Please design the coil former for one tooth of a twelve-tooth stator; 240,000 a year. It insulates 34 turns of 1.2 mm wire (1.3 over the enamel) at up to 155 °C.

The tooth is 11 mm wide and 46 long, with its root 40.6 mm from the motor's axis and its end at 56.5. A 1.5 mm stud, which locks its sheets together, stands 0.25 out of its front face at radius 48.55. The former slides on from outside. Neighbours stand at 30°, with a 0.25 mm sheet midway. Next a yoke ring at 180 °C slides over all the teeth from the front; its inner flats are at 54.5 and its notches take the tooth ends. It must stop level with the iron's rear end.

A 1.6 mm circuit board then lies 33 mm behind the tooth's middle. At radius 56 it has a 2.4 mm hole on the tooth's centre line and a 1.5 mm hole 3.6 to each side for the wire ends.

Glass-filled PPS stands both the winding's heat and the 180 °C ring. It is moulded on a core, with two slides for the winding's room.

The body is 13.7 mm high, 0.2 less than the space between root and yoke. Walls beside the tooth are about 1 mm, to leave room for copper. The cheeks are 0.8 thick and widen from 21.3 to 28.6 mm, following the slot and staying 0.1 off the sheet. They meet the barrel in a 0.5 radius, smaller than the wire's, so the first layer lies flat.

At the rear a terminal block stands on the outer cheek. The yoke stops on its front face, and two 1.25 mm grooves hold the wire ends 3.6 from the centre. The former has 0.5 of play at the tooth's front end, to clear the stud there, so a yoke that pushes on a loose former takes it about 0.3 too far back. While the yoke goes on, the stator must therefore stand on the formers' rear ends, on a plate with holes for the pegs and wires. The iron then rests on their rear walls, and the yoke stops level with it. A tapered peg, 3.8 long, finds the board before the wires do. At the front a wedge narrowing from 10.9 to 7 mm leads the yoke's notch onto the tooth.

The part in CadQuery (millimetres):

```python
"""Bobbin. z runs out along the tooth from its root, 40.6 from the motor's axis; y runs along the shaft from the tooth's middle toward the rear."""

import math
import cadquery as cq

SLOTS = 12
SLOT_ANGLE = 360 / SLOTS
SHEET, SHEETS = 0.5, 92
STACK = SHEET * SHEETS
TOOTH_W = 11
TOOTH_ROOT = 40.6
YOKE_FLAT = 54.5
BOBBIN_PLAY, STACK_PLAY = 0.1, 0.5  # beside a tooth and at its front end
BOBBIN_H = YOKE_FLAT - TOOTH_ROOT - 2 * BOBBIN_PLAY
BOBBIN_WALL, BOBBIN_END, BOBBIN_ROUND = 1, 2.3, 2
BOBBIN_CHEEK, BOBBIN_L, BOBBIN_CHEEK_ROUND = 0.8, 66, 8
BOBBIN_FILLET = 0.5  # where a cheek meets the barrel: under the wire's radius, so that the first layer lies flat
BOBBIN_FLARE = BOBBIN_FILLET + BOBBIN_CHEEK  # the outside of that corner
BLOCK_W, BLOCK_L, BLOCK_H, BLOCK_WALL, BLOCK_GROOVE = 12.4, 4.5, 3, 1.5, 1.25  # the terminal block on a bobbin
BLOCK_PEG_D, BLOCK_PEG_TIP, BLOCK_PEG_L = 2.2, 1.2, 3.8
GUIDE_H, GUIDE_L, GUIDE_TIP = 1.5, 7, 7  # the wedge that leads the yoke onto a tooth
WIRE = 1.2
ENAMEL = 0.05
WIRE_BEND = 1.6
END_X, END_Z, END_PROUD = 3.6, BOBBIN_H + 1.7, 0.8  # where a coil's two ends lie in the block, and how far they pass the board
SEPARATOR_T = 0.25
BOARD_T = 1.6

TAN_SLOT = math.tan(math.radians(SLOT_ANGLE / 2))
BARREL_X, BARREL_Y = TOOTH_W / 2 + BOBBIN_PLAY + BOBBIN_WALL, STACK / 2 + BOBBIN_END
LAID = WIRE / 2 + ENAMEL


def tooth_room():
    """Its long sides flare into both cheeks. It is narrowest where the outer flare begins, and has draft from there inward."""
    side, draft, waist = TOOTH_W / 2 + BOBBIN_PLAY, 0.12, BOBBIN_H - BOBBIN_FLARE
    flank = [(TOOTH_W, -1), (TOOTH_W, 0), (side + draft, 0), (side, BOBBIN_H), (TOOTH_W, BOBBIN_H), (TOOTH_W, BOBBIN_H + 1)]
    profile = (
        cq.Sketch()
        .polygon([*flank, *[(-x, z) for x, z in flank[::-1]], flank[0]])
        .vertices(cq.selectors.BoxSelector((-side - 0.5, -0.5, -1), (side + 0.5, BOBBIN_H + 0.5, 1)))
        .fillet(BOBBIN_FLARE)
    )
    length = STACK + STACK_PLAY
    room = (
        cq.Workplane("XY", origin=(0, -STACK_PLAY / 2, 0))
        .rect(2 * TOOTH_W, length + 2 * draft)
        .workplane(offset=waist)
        .rect(2 * TOOTH_W, length)
        .workplane(offset=BOBBIN_H - waist)
        .rect(2 * TOOTH_W, length)
        .loft(ruled=True)
    )
    return room.intersect(cq.Workplane("XZ").placeSketch(profile).extrude(BOBBIN_L, both=True))


edge = SEPARATOR_T / 2 / math.cos(math.radians(SLOT_ANGLE / 2)) + BOBBIN_PLAY
inner, outer = TOOTH_ROOT * TAN_SLOT - edge, (TOOTH_ROOT + BOBBIN_H) * TAN_SLOT - edge
sections = [
    cq.Sketch().rect(2 * half, BOBBIN_L).vertices().fillet(BOBBIN_CHEEK_ROUND).moved(cq.Location((0, 0, height)))
    for height, half in ((0, inner), (BOBBIN_CHEEK + 0.2, inner), (BOBBIN_H, outer))
]
bobbin = cq.Workplane("XY").placeSketch(*sections).loft(ruled=True)

# the winding's room, open to both sides
low, high = BOBBIN_CHEEK, BOBBIN_H - BOBBIN_CHEEK
barrel = (
    cq.Workplane("XY")
    .box(2 * BARREL_X, 2 * BARREL_Y, BOBBIN_H, centered=(True, True, False))
    .edges("|Z")
    .fillet(BOBBIN_ROUND)
)
room = (
    cq.Workplane("XZ")
    .polyline([(0, low + 0.15), (outer, low + 0.01), (outer, high - 0.01), (0, high - 0.15), (-outer, high - 0.01), (-outer, low + 0.01)])
    .close()
    .extrude(BOBBIN_L, both=True)
    .cut(barrel)
    .edges("not |Z")
    .filter(lambda e: abs(e.Center().x) < BARREL_X + 0.01 and abs(e.Center().y) < BARREL_Y + 0.01)
    .fillet(BOBBIN_FILLET)
)
bobbin = bobbin.cut(room).cut(tooth_room())

# slots for the coil's ends
slots = (
    cq.Workplane("XY", origin=(0, BARREL_Y - WIRE_BEND, BOBBIN_H - 2 * BOBBIN_CHEEK))
    .pushPoints([(side * (BARREL_X + outer / 2), 0) for side in (1, -1)])
    .box(outer, WIRE_BEND + LAID + 0.15, 2 * BOBBIN_CHEEK, centered=(True, False, False))
)
bobbin = bobbin.cut(slots)

# The terminal block: the yoke stops on its front face, its grooves grip the coil's ends, and its peg finds the board before they do
middle, length = 2 * END_X - BLOCK_GROOVE, (BOBBIN_L - STACK) / 2
top = cq.Workplane("XY", origin=(0, 0, BOBBIN_H))
block = (
    top.moveTo(0, BOBBIN_L / 2 - BLOCK_L / 2)
    .rect(BLOCK_W, BLOCK_L)
    .extrude(BLOCK_H)
    .union(top.moveTo(0, BOBBIN_L / 2 - length / 2).rect(middle, length).extrude(BLOCK_H))
    .cut(top.moveTo(0, BOBBIN_L / 2 - length / 2).rect(middle - 2 * BLOCK_WALL, length - 2 * BLOCK_WALL).extrude(BLOCK_H))
)
grooves = (
    cq.Workplane("XY", origin=(0, BOBBIN_L / 2 - BLOCK_L, END_Z - LAID))
    .pushPoints([(side * END_X, 0) for side in (1, -1)])
    .box(BLOCK_GROOVE, BLOCK_L, BLOCK_H, centered=(True, False, False))
)
peg = (
    cq.Workplane("XY", origin=(0, BOBBIN_L / 2, END_Z))
    .polyline([(0, 0), (BLOCK_PEG_D / 2, 0), (BLOCK_PEG_D / 2, BOARD_T + END_PROUD), (BLOCK_PEG_TIP / 2, BLOCK_PEG_L), (0, BLOCK_PEG_L)])
    .close()
    .revolve(360, (0, 0, 0), (0, 1, 0))
)
bobbin = bobbin.union(block).cut(grooves).union(peg)

root, flank = -STACK / 2 - STACK_PLAY, TOOTH_W / 2 - 0.05
guide = [(flank, root), (flank, root - 1.5), (GUIDE_TIP / 2, root - GUIDE_L)]
bobbin = bobbin.union(top.polyline([*guide, *[(-x, y) for x, y in guide[::-1]]]).close().extrude(GUIDE_H))

result = bobbin
```
